Our transfer switch must stay in each of three positions, 90° apart, without power, and must snap over once it is past halfway. Two sprung rollers on a wheel do both. Design the wheel.

It sits on the spindle, a hexagon of 8.5 that points a corner at each roller in the middle position, between a pinion at z 0 and a bush flange at z 7.6. The rollers, 8 across, press from above and below at z 2.5. At rest their axes stand 13 from the spindle's. Each runs in a fork with a slot 5.6 wide, whose tips reach to 9 from the spindle's axis. The forks can lift 5.7 at most.

Each spring presses with 49 N at rest and gains 3.6 N per mm of lift. From halfway on, the springs must move contacts that ask 26 N over 12 mm, and 66 N for up to 4 mm of that. The solenoid gives 2.0 N m. Dry room; 3,000 wheels a year.

Rest positions 90° apart and two opposite rollers call for four equal valleys with points between them. The points are the dead centres.

The tips stand about 14.5 from the axis, so a roller rises 5.5, just within the fork's 5.7. The springs then go from 49 to 69 N and store 2 x 59 x 5.5 = 650 N mm. The contacts need at most 26 x 12 + 40 x 4 = 472 N mm, which leaves about 180 for friction. Spread over 45°, that energy is a mean of 650 / 0.785 = 0.83 N m, well below the solenoid's 2.0.

The valleys are rounded 3.2, less than the roller's radius of 4. Each roller therefore rests on both flanks and holds the wheel without play. The spindle can still turn about 1.2° either way in the bore, which is 0.15 wider than its hexagon. The flanks are arched, and the tips rounded 0.8.

The track is 5 thick, with 0.3 to each side of the fork's slot. A 13 mm hub clears the fork's tips and fills the space to z 7.4. Track and bore are milled in one set-up from 42CrMo4; the hexagon is broached and the wheel nitrided against wear.

The model, in CadQuery:

```python
"""Star wheel. Four valleys hold the positions; the points between them are the dead centres"""

import cadquery as cq

FLOOR = 8
FRAME_T = 2
FRAME_GAP = 34
FRAME_IN = FLOOR + FRAME_T
FRAME_FRONT = FRAME_IN + FRAME_GAP
HEXAGON_BORE = 8.65
HEXAGON_BORE_R = 0.5
STACK_PLAY = 0.2
BUSH_WALL = 1
STACK_TO = FRAME_FRONT - BUSH_WALL - STACK_PLAY
HUB_D = 13
STAR_LEVEL, STAR_T, STAR_POINT_R, STAR_HUB_R = 35.4, 5, 0.8, 0.5
STAR_VALLEY, STAR_POINT, STAR_FLANK_R, STAR_VALLEY_R = 8.05, 10.3, 10.3, 3.2  # before they are rounded


def hexagon(across_flats, height, r):
    return (
        cq.Workplane("XY")
        .polygon(6, across_flats, circumscribed=True)
        .extrude(height)
        .edges("|Z")
        .fillet(r)
        .rotate((0, 0, 0), (0, 0, 1), 30)
    )


def star_outline():
    outline = (
        cq.Workplane("XY")
        .moveTo(0, STAR_VALLEY)
        .radiusArc((STAR_POINT, STAR_POINT), STAR_FLANK_R)
        .radiusArc((STAR_VALLEY, 0), STAR_FLANK_R)
        .radiusArc((STAR_POINT, -STAR_POINT), STAR_FLANK_R)
        .radiusArc((0, -STAR_VALLEY), STAR_FLANK_R)
        .radiusArc((-STAR_POINT, -STAR_POINT), STAR_FLANK_R)
        .radiusArc((-STAR_VALLEY, 0), STAR_FLANK_R)
        .radiusArc((-STAR_POINT, STAR_POINT), STAR_FLANK_R)
        .radiusArc((0, STAR_VALLEY), STAR_FLANK_R)
        .close()
    )
    return (
        cq.Sketch()
        .face(outline.val())
        .vertices()
        .filter(lambda v: v.Center().Length < STAR_POINT)
        .fillet(STAR_VALLEY_R)
        .reset()
        .vertices()
        .filter(lambda v: v.Center().Length > 1.4 * STAR_POINT)
        .fillet(STAR_POINT_R)
        .reset()
    )


height = STACK_TO - STAR_LEVEL
hub = cq.Workplane("XY", origin=(0, 0, STAR_T)).circle(HUB_D / 2).extrude(height - STAR_T)

result = (
    cq.Workplane("XY")
    .placeSketch(star_outline())
    .extrude(STAR_T)
    .union(hub)
    .edges(cq.selectors.NearestToPointSelector((0, 0, STAR_T)))
    .fillet(STAR_HUB_R)
    .cut(hexagon(HEXAGON_BORE, height, HEXAGON_BORE_R))
)
```
